- Stiff core of the cloth-covered strip that lies across the roll ends in a ring tray and hides their cut foam.
- Datum: tray floor z = 0; x = 0 on the end liner's face, pointing towards the rolls.
- Support block: x = 0 to 10 mm, top at z = 15.5 mm, 130 mm long.
- Rolls: begin at x = 10.5 mm, crowns at z = 15.5 mm. The covered strip should overlap them by at least 4 mm.
- It may not reach past x = 17.5 mm, or the ring slots become too short.
- Side liners: 131 mm apart.
- Cover: 0.5 mm cloth folded round both long edges, leaving part of the back bare.
- Load: a 10 N thumb, about 30 mm wide, anywhere on it.
- 60,000 a year.

A covered width of 15 mm overlaps the rolls by 4.5 mm and stays 2.5 mm inside the slot limit. The board itself is 13.5 mm wide: 0.75 mm on each side goes to the cloth and the round of its fold.

I use 1 mm greyboard, die-cut as a plain rectangle. The board overhangs its block by 4.25 mm. A thumb on that free edge bends it with 10 x 4.25 = 42.5 N·mm, which over a 30 mm width gives 6 x 42.5 / 30 = 8.5 MPa. The rolls underneath carry part of the load, but the free edge should be tried on a sample.

The length is 130 mm, 0.5 mm short of the liner at each end, so that the strip drops in without jamming.

CAD program (CadQuery, mm):

```python
"""End strip, drawn about its own middle with its back at z = 0; X runs along it and Y across it.
In the tray its middle lies at the brief's x = 7.5 and its back at z = 15.5."""

import cadquery as cq

WIDTH = 145
VELVET = 0.5
WALL = 4
RIM = WALL + 2 * VELVET
BOARD = 1
BOARD_INSET = 0.75  # from the edge of the sleeve
CARD_PLAY = 1  # a board is shorter than its place; the velvet beyond its ends crushes to fit
COVERED = BOARD + 2 * VELVET
ROOM_W = WIDTH - 2 * RIM - 2 * COVERED
STRIP_W = 15
length = ROOM_W - CARD_PLAY
width = STRIP_W - 2 * BOARD_INSET
thickness = BOARD

result = cq.Workplane("XY").rect(length, width).extrude(thickness)
```
